The thigh of a powered prosthetic leg is a box made of two side plates, with two warm motors inside. Close its front.

Datum: the knee axis at the thigh's centre plane; x outward, y forward, z up, in mm.

- The plates are 7 thick, with outer faces at x −53 and 52. Their front edges stand at y 48 up to z 277, then slope back to y 22 at z 290, where a top plate begins. The edges can be drilled.
- A rear cover reaches to x −55. Belt pulleys begin at x 59.
- Below, a part of radius 46.5 about the knee axis turns behind this one.
- Two brake levers come through, 4 thick and 8 high, with their middles at x −40, z 216 and x −42, z 104. Their tips are at y 60 and must stay within a finger's reach. They swing 6° outward about y 0. Belt adjustment moves them 4 in height.
- Motor heat must get out, and fingers must stay out.

Two a year, at low cost.

Two a year will not pay for a mould, so this is 2 mm ABS sheet, laser-cut and bent hot over a form. The plates' edges need just one bend, at z 277. The sheet is 110 mm wide, from x −55 to 55. It starts 5 mm below the knee axis, and its upper flap stops about 4 mm short of the top plate.

Six 3.4 mm holes take M3 screws into the plates' front edges.

The cover's outer face is at y 50, so 10 mm of each lever stands out for a finger. At that distance 6° is 5.3 mm of travel. Each lever's slot is therefore 11.3 mm wide (lever, travel and 2 mm of play) and 13 mm high, for the 8 mm lever and 4 mm of belt adjustment.

Two groups of five vents, at z 70 and 236, let cool air in low and warm air out high. Each vent is 50 mm long but only 4 mm wide, which keeps fingers out.

CAD program (build123d, mm):

```python
"""Front cover. Vented, with a slot for each brake's release lever"""

from math import radians, sin, tan
from build123d import *

THIGH = 420
PITCH = 8
TEETH = 26
FIXED_TEETH = 28
HIP_BELT = 624
KNEE_BELT = 416
HIP_SPAN, KNEE_SPAN = (HIP_BELT - (TEETH + FIXED_TEETH) / 2 * PITCH) / 2, (KNEE_BELT - TEETH * PITCH) / 2
ARM_DROP = 120
TOP_T = 10
FRAME_TOP = THIGH - ARM_DROP - TOP_T
HIP_DRIVE_Z, KNEE_DRIVE_Z = THIGH - HIP_SPAN, KNEE_SPAN
PLATE_T = 7
OUTER_X = 45
INNER_X = -46
FRAME_FRONT = 48
TOP_HALF, SHOULDER_Z = 22, 277
CARRIER_T = 7
TENSION = 4
CARRIER_SUNK = 2  # the hip drive lies this much nearer its belt, which eases its output bearing
DRIVE_X = OUTER_X - CARRIER_T
COVER_X = 55
COVER_T = 2
COVER_R = 2
FRONT_SCREWS = (264, 160, 30)
FRONT_LINE, VENTS = [(FRAME_FRONT, -5), (FRAME_FRONT, SHOULDER_Z), (TOP_HALF + 4, FRAME_TOP - 4 * (FRAME_TOP - SHOULDER_Z) / (FRAME_FRONT - TOP_HALF))], (70, 236)
HOUSING_END = -63
MOTOR_CAP_T = 8
BRAKE_T = 15
LEVER = (60, 8, 4)
LEVER_PIVOT = 6
LEVER_SWING = 6
CLEAR = {2.5: 2.9, 3: 3.4, 4: 4.5, 5: 5.5, 6: 6.6, 10: 11}
Z = Vector(0, 0, 1)


def outline(corners):
    """A face through corners (u, v) or (u, v, radius)."""
    spots, edges, ends = [Vector(*c[:2]) for c in corners], [], []
    for k, (p, c) in enumerate(zip(spots, corners)):
        a, b, r = (spots[k - 1] - p).normalized(), (spots[(k + 1) % len(spots)] - p).normalized(), sum(c[2:])
        half = radians(a.get_angle(b)) / 2
        ends.append((p + a * (r / tan(half)), p + b * (r / tan(half))))
        if r:
            edges.append(Edge.make_three_point_arc(ends[k][0], p + (a + b).normalized() * (r / sin(half) - r), ends[k][1]))
    edges += [Edge.make_line(p[1], q[0]) for p, q in zip(ends, ends[1:] + ends[:1]) if (p[1] - q[0]).length > 1e-6]
    face = Face(Wire(edges))
    return face if face.normal_at().Z > 0 else -face


def beside(line, gap):
    """The polyline that runs gap to the left of line."""
    ways = [(Vector(*b) - Vector(*a)).normalized() for a, b in zip(line, line[1:])]
    lefts = [Z.cross(w) for w in (ways[0], *ways, ways[-1])]
    return [tuple(Vector(*p) + (a + b) * (gap / (1 + a.dot(b))))[:2] for p, a, b in zip(line, lefts, lefts[1:])]


def bent(line, thick, radii):
    """Section of a bent sheet that lies to the left of line; radii are inside the bends."""
    turns = [(Vector(*b) - Vector(*a)).cross(Vector(*c) - Vector(*b)).Z > 0 for a, b, c in zip(line, line[1:], line[2:])]
    near = [0, *(r + thick * left for r, left in zip(radii, turns)), 0]
    far = [0, *(r + thick * (not left) for r, left in zip(radii, turns)), 0]
    return outline([(*p, r) for p, r in zip(line, near)] + [(*p, r) for p, r in zip(beside(line, thick), far)][::-1])


def slab(face, plane, a, b, mode=Mode.ADD):
    """Extrudes the face on plane from a to b in the part being built."""
    extrude(plane.offset(a) * face, amount=b - a, dir=plane.z_dir, mode=mode)


CAP_FACE = HOUSING_END - MOTOR_CAP_T
BRAKE_FACE = CAP_FACE - BRAKE_T
LEVER_Z = BRAKE_FACE + LEVER_PIVOT
SIDE_X = (INNER_X - PLATE_T / 2, OUTER_X + PLATE_T / 2)
WALL_X = INNER_X - PLATE_T - COVER_T

throw = (FRAME_FRONT + COVER_T) * tan(radians(LEVER_SWING))
with BuildPart() as cover:
    slab(bent(FRONT_LINE[::-1], COVER_T, [COVER_R]), Plane.YZ, WALL_X, COVER_X)
    with BuildSketch(Plane.XZ.offset(-FRAME_FRONT)):
        with Locations(*((x, z) for x in SIDE_X for z in FRONT_SCREWS)):
            Circle(CLEAR[3] / 2)
        with Locations(*((0, z) for z in VENTS)), GridLocations(0, 9, 1, 5):
            SlotOverall(50, 4)
        with Locations(*((x + LEVER_Z + throw / 2, z) for x, z in ((DRIVE_X + CARRIER_SUNK, HIP_DRIVE_Z), (DRIVE_X, KNEE_DRIVE_Z)))):
            RectangleRounded(LEVER[2] + throw + 2, LEVER[1] + TENSION + 1, 2)
    extrude(amount=-COVER_T, mode=Mode.SUBTRACT)

result = cover.part
```
